Two servos ride in this link of a desktop robot arm, one driving the elbow and one the wrist, on parallel axes 76 mm apart with both shafts out of the same side. Each servo has a case of 40 x 20.5 mm, 27 mm deep below its ears, the shaft 10 mm from one end, a length of 54 mm over its ears and ear holes on 48 x 10 mm; in line with each shaft, 29.5 mm behind the ears' seat, the link must hold the M3 screw of a pivot pin, which can shift 0.25 mm any way round that screw until it is tightened. Leads 4 mm wide run along the link, one of them entering from the pivot side with a 7.9 x 2.7 mm plug, the elbow holds 0.48 N m and stalls at 2.5, and the year's need is 1,000.

The cases have to lie end to end, as their ears then keep 2 mm apart. I hold both in one channel of 2 mm 5052, laser cut and bent twice, 29.5 mm wide, so each servo's end clears the far wall by 0.5 mm.

The near wall has two notches open at the bottom, 40.3 mm long. Each servo slides in and seats its side on the notch's floor, and the pivots' M3 threads are drilled in a jig that locates in the same notches. Shaft and pivot thread then line up to about 0.15 mm, the notch's play at each end, whatever the ears' holes do, and the pin's shift takes up the rest. The notch mouths have a small lead-in.

The roof is 19 mm above the axes and leaves 6.75 mm over the cases for the leads. An 11 x 7 mm slot in the far wall, between the servos, passes the plug.

The model, in CadQuery:

```python
"""Forearm. The elbow's axis is at x = 0, z = 0, the wrist's at x = 76; the ears' seat is at y = -14."""

import math

import cadquery as cq

T = 2.0  # every sheet
BEND_R = 2.0  # inside radius of one thickness, the least for 5052 on the brake
BEND = BEND_R + T  # from an outer face to the end of its bend
RELIEF = 1.0  # slit where a flat tab stands beside a bend
M3 = 3.0
M3_CLEAR = 3.4
LEAD = 0.3  # lead-in on each side of a notch's mouth
FOREARM_L = 76.0
SERVO_L, SERVO_W = 40.0, 20.5
SERVO_NOSE = 10.0  # shaft to the near end of the case
SERVO_MID = SERVO_L / 2 - SERVO_NOSE
EAR_PITCH = (48.0, 10.0)
EAR_HOLES = [(SERVO_MID + i * EAR_PITCH[0] / 2, j * EAR_PITCH[1] / 2) for i in (-1, 1) for j in (-1, 1)]
SERVO_CORNER = 1.2
NOTCH_PLAY = 0.15  # at each end of a pitch servo, whose side seats on its notch's floor: the notch, not the ears' holes, sets it in line with its pivot
SEAT_Y = -14.0  # outer face of the walls that carry the pitch servos
BACK_Y = 15.5  # outer face of the walls behind them
POST_END = 17.5  # a servo's shaft to the end of the post under its near ear
FOREARM_TOP, FOREARM_BOTTOM = 19.0, -10.0
FOREARM_BACK = (-7.5, 74.5)
LEAD_WINDOW_X = 40.0


def across(y):
    """The plane of a cheek; its sketches are extruded toward -y."""
    return cq.Workplane("XZ", origin=(0, y, 0))


def cheek(corners, y):
    """A sheet with a closed outline through (x, z) or (x, z, corner radius)."""
    sheet = across(y).polyline([c[:2] for c in corners]).close().extrude(T)
    for x, z, *radius in corners:
        if radius:
            sheet = sheet.edges(cq.selectors.NearestToPointSelector((x, y - T / 2, z))).fillet(radius[0])
    return sheet


FOREARM_EAR_HOLES = EAR_HOLES + [(FOREARM_L - x, z) for x, z in EAR_HOLES]

near, far, wall_top = SEAT_Y + BEND, BACK_Y - BEND, FOREARM_TOP - BEND
rear, front = FOREARM_BACK
tip, notch = FOREARM_L + POST_END, SERVO_L + 2 * NOTCH_PLAY
wall = [(-POST_END, FOREARM_BOTTOM, 3), (tip, FOREARM_BOTTOM, 2), (tip, 14.5, 2), (front + RELIEF, 17.3), (front + RELIEF, wall_top - RELIEF, 0.4),
        (front, wall_top - RELIEF, 0.4), (front, wall_top), (rear, wall_top), (-13.5, 13, 4), (-POST_END, 8, 4)]

# top sheet with a bend along each side
outer, inner = BEND * math.sqrt(0.5), BEND_R * math.sqrt(0.5)  # to the middle of each arc
top = (
    cq.Workplane("YZ", origin=(rear, 0, 0))
    .moveTo(SEAT_Y, wall_top)
    .threePointArc((near - outer, wall_top + outer), (near, FOREARM_TOP))
    .lineTo(far, FOREARM_TOP)
    .threePointArc((far + outer, wall_top + outer), (BACK_Y, wall_top))
    .lineTo(BACK_Y - T, wall_top)
    .threePointArc((far + inner, wall_top + inner), (far, FOREARM_TOP - T))
    .lineTo(near, FOREARM_TOP - T)
    .threePointArc((near - inner, wall_top + inner), (SEAT_Y + T, wall_top))
    .close()
    .extrude(front - rear)
)

# near wall: two open notches for the servos, end to end
servo_mids = [SERVO_MID, FOREARM_L - SERVO_MID]
notches = (
    across(SEAT_Y + T)
    .pushPoints([(x, 0) for x in servo_mids])
    .rect(notch, SERVO_W)
    .extrude(T)
    .edges("|Y")
    .fillet(SERVO_CORNER)
)
ear_holes = across(SEAT_Y + T).pushPoints(FOREARM_EAR_HOLES).circle(M3_CLEAR / 2).extrude(T)
near_wall = cheek(wall, SEAT_Y + T).cut(notches).cut(ear_holes)
for x in servo_mids:  # the mouths, with a lead-in
    mouth = (
        across(SEAT_Y + T)
        .polyline([
            (x + notch / 2 + LEAD, FOREARM_BOTTOM),
            (x + notch / 2, FOREARM_BOTTOM + SERVO_CORNER),
            (x - notch / 2, FOREARM_BOTTOM + SERVO_CORNER),
            (x - notch / 2 - LEAD, FOREARM_BOTTOM),
        ])
        .close()
        .extrude(T)
    )
    near_wall = near_wall.cut(mouth)

# far wall, with the threads for the pivot pins' screws
pivot_holes = across(BACK_Y).pushPoints([(0, 0), (FOREARM_L, 0)]).circle(M3 / 2).extrude(T)
lead_window = across(BACK_Y).center(LEAD_WINDOW_X, 0).slot2D(11, 7, 90).extrude(T)  # passes the lead and plug that enter from the pivot side
far_wall = cheek(wall, BACK_Y).cut(pivot_holes).cut(lead_window)

result = top.union(near_wall).union(far_wall)
```
